Please design the coloured strip that marks the right flank of our ball robot's nose. We need 2,000 a year. It only has to look good and stay on, in sun, showers and the odd knock from a ball.

Datum: x to the right, y to the rear, z up from the court, in mm. At each height the flank runs straight from a front corner to a seam at x = 110:

- z 90: corner (94, -180), seam y -117
- z 130: corner (95, -208), seam y -133
- z 165: corner (96, -224), seam y -148
- z 208: corner (96, -233), seam y -165
- z 240: corner (98, -219), seam y -178.5

Between these heights the surface curves smoothly. The strip should follow the seam's slant, keep at least 5 mm from seam and corner, and stand out no more than 2 mm.

The flank changes its slope with height, so a flat strip would have to be forced onto it and would keep pulling at its glue. I mould the strip in polycarbonate with the flank's own curve on its back. PC also takes a ball's knock at this thickness.

Seen from the side it is a slot shape, 18 mm wide and about 115 long, with round ends that leave no corner to lift. Its middle line runs 17 mm ahead of the seam and follows its slant, which leaves about 7 mm of nose showing between strip and seam.

The outer face lies 1.5 mm over the nose and the back 0.03 mm, which is room for a thin film of adhesive. There are no pins or clips, so the nose needs no holes.

The model, in CadQuery:

```python
"""Right accent."""

import math
import cadquery as cq

SEAM_X = 110  # front, nose and rear shell meet the side shells here
SEAM_ROWS = [(90, -117), (146, -140), (223, -171), (272, -190), (330, -196), (383, -197), (450, -195), (521, -190), (570, -185), (624, -174), (655, -158), (678, -138), (690, -124)]  # z, y
NOSE_ROWS = [(90, 94, -180, 14), (130, 95, -208, 18), (165, 96, -224, 20), (198, 96, -233, 22), (208, 96, -233, 22), (240, 98, -219, 16), (272, 100, -204, 8), (282, 100, -199, 6)]
ACCENT_Z, ACCENT_W, ACCENT_SET, ACCENT_T = (130, 220), 18, 17, 1.5


def blend(rows, z):
    """The values of the rows at height z, on curves that pass through them and never overshoot."""
    k = min(max(sum(r[0] <= z for r in rows) - 1, 0), len(rows) - 2)
    h = rows[k + 1][0] - rows[k][0]
    t, values = (z - rows[k][0]) / h, []
    for i in range(1, len(rows[0])):
        rates = [(b[i] - a[i]) / (b[0] - a[0]) for a, b in zip(rows, rows[1:])]
        slopes = [rates[0], *(2 * p * q / (p + q) if p * q > 0 else 0 for p, q in zip(rates, rates[1:])), rates[-1]]
        values.append((1 + 2 * t) * (1 - t) ** 2 * rows[k][i] + t * (1 - t) ** 2 * h * slopes[k] + t * t * (3 - 2 * t) * rows[k + 1][i] + t * t * (t - 1) * h * slopes[k + 1])
    return values


def skin(section, z0, z1, depth=0.0, step=11):
    """A loft from z0 to z1 through section(z), an anticlockwise list of corners (x, y, reach of the rounding). depth moves the surface inward."""
    count, wires = round((z1 - z0) / step), []
    for k in range(count + 1):
        z = z0 + (z1 - z0) * k / count
        here, below, above = ([cq.Vector(x, y, z) for x, y, _ in section(z + dz)] for dz in (0, -4, 4))
        corners = []
        for i, p in enumerate(here):
            ways = [(p - here[i - 1]).normalized(), (here[(i + 1) % len(here)] - p).normalized()]
            inward = [cq.Vector(-w.y, w.x, 0) for w in ways]
            a, b = (depth * math.hypot(1, (above[i] - below[i]).dot(n) / 8) for n in inward)
            middle = (inward[0] + inward[1]).normalized()
            across = cq.Vector(middle.y, -middle.x, 0)
            cos, sin = middle.dot(inward[0]), across.dot(inward[0])
            corners.append(p + middle * ((a + b) / 2 / cos) + across * ((a - b) / 2 * sin / (sin * sin + 0.05)))
        wires.append(rounded_wire(corners, [r and r - 0.3 * depth for _, _, r in section(z)]))
    return cq.Solid.makeLoft(wires)


def rounded_wire(corners, reaches):
    """A closed outline whose corners are blended over their reach."""
    ends = [(p + (corners[i - 1] - p).normalized() * r, p + (corners[(i + 1) % len(corners)] - p).normalized() * r) for i, (p, r) in enumerate(zip(corners, reaches))]
    edges = []
    for i, (p, r) in enumerate(zip(corners, reaches)):
        edges += [cq.Edge.makeBezier([ends[i][0], p, ends[i][1]])] if r else []
        edges.append(cq.Edge.makeLine(ends[i][1], ends[(i + 1) % len(corners)][0]))
    return cq.Wire.assembleEdges(edges)


def seam_y(z):
    return blend(SEAM_ROWS, z)[0]


def face_section(rows, z):
    """A crowned face between two chamfers, which run on past the seam."""
    x, y, crown = blend(rows, z)
    past = (SEAM_X + 9 * (SEAM_X - x) / (seam_y(z) - y), seam_y(z) + 9)
    return [(-past[0], past[1] + 70, 0), (-past[0], past[1], 0), (-x, y, 4), (0, y - crown, 80), (x, y, 4), (*past, 0), (past[0], past[1] + 70, 0)]


def nose_section(z):
    return face_section(NOSE_ROWS, z)


ends = [(seam_y(z) - ACCENT_SET, z) for z in ACCENT_Z]
dy, dz = ends[1][0] - ends[0][0], ends[1][1] - ends[0][1]
accent = (
    cq.Workplane("YZ")
    .workplane(offset=90)
    .center((ends[0][0] + ends[1][0]) / 2, (ends[0][1] + ends[1][1]) / 2)
    .slot2D(math.hypot(dy, dz) + ACCENT_W, ACCENT_W, math.degrees(math.atan2(dz, dy)))
    .extrude(30)
    .intersect(cq.Workplane(obj=skin(nose_section, 94, 279, -ACCENT_T, 7)))
    .cut(cq.Workplane(obj=skin(nose_section, 94, 279, -0.03, 7)))
)

result = accent
```
